The bowl lines the spinning chamber of a benchtop centrifuge, catches spilled samples and guides cooling air up through its middle. Take heights from the top edge of the steel guard ring round it, whose inner and outer radii are 106 and 109 mm. The deck above has its underside at +2.5 mm and an opening of 103.4 mm radius; a rubber seal slips over the bowl's rim, which must be about 2.4 mm thick at 100.5 mm inner radius and end at +8.5 mm. The rotor, 87 mm in radius, has its underside at −50.5 mm and may sway 2 mm. An 80 mm motor rises through the centre to −69.5 mm, and its cover has a brim of 54.5 mm radius that hangs to −75.5 mm. Staff wipe the bowl with 70 % ethanol. Output is 3,000 a year, and the guard ring takes any burst.

With the steel ring taking fragments, the bowl only has to hold liquid, steer air and carry the seal. Polypropylene V0 stands ethanol, and injection moulding gives the whole shape in one piece with even 2.5 mm walls.

A flange 2.5 mm thick fills the space between guard ring and deck, so the bowl is clamped without screws. Above it the rim passes through the deck to carry the seal.

The side opens from 98.5 mm radius at the floor to 100.5 mm at the rim. That releases it from the mould and leaves about 12 mm to the rotor at rest. An 18 mm corner radius makes the bottom easy to wipe.

The central opening has 45 mm radius, which leaves a 5 mm gap round the motor for air. A collar rises 7 mm round it, under the motor cover's brim. Liquid dripping off the brim therefore lands on the bowl's floor and stays there.

The model, in CadQuery:

```python
"""Bowl. Heights here count from the bench; the guard ring's top edge, the brief's datum, lies at z = 202.5."""

import cadquery as cq

WALL = 3
PLATE = 3
DECK_Z = 208
UNDER_DECK = DECK_Z - WALL
BOWL_R = 100.5
BOWL_T = 2.5
BOWL_Z = 122
RIM_Z = 211
THROAT_R = 45
GUARD_R = 106
GUARD_TOP = UNDER_DECK - BOWL_T


def turned(points, rounds=()):
    """A half section (r, z) revolved about z."""
    half = cq.Sketch().polygon([*points, points[0]])
    for corner, radius in rounds:
        half = half.reset().vertices(cq.selectors.NearestToPointSelector((*points[corner], 0))).fillet(radius)
    return cq.Workplane("XZ").placeSketch(half.reset()).revolve(360, (0, 0, 0), (0, 1, 0))


r, t, flange = BOWL_R, BOWL_T, GUARD_R + PLATE + 1

result = turned([(THROAT_R + 0.1, BOWL_Z + 7), (THROAT_R + t, BOWL_Z + 7), (THROAT_R + t + 0.1, BOWL_Z), (r - 2, BOWL_Z), (r, RIM_Z), (r + t - 0.1, RIM_Z),
               (r + t, UNDER_DECK), (flange, UNDER_DECK), (flange, GUARD_TOP), (r + t - 0.2, GUARD_TOP), (r + t - 2, BOWL_Z - t), (THROAT_R, BOWL_Z - t)],
              rounds=[(2, 1.5), (3, 18), (9, 1), (10, 18 + t), (11, 3)])
```
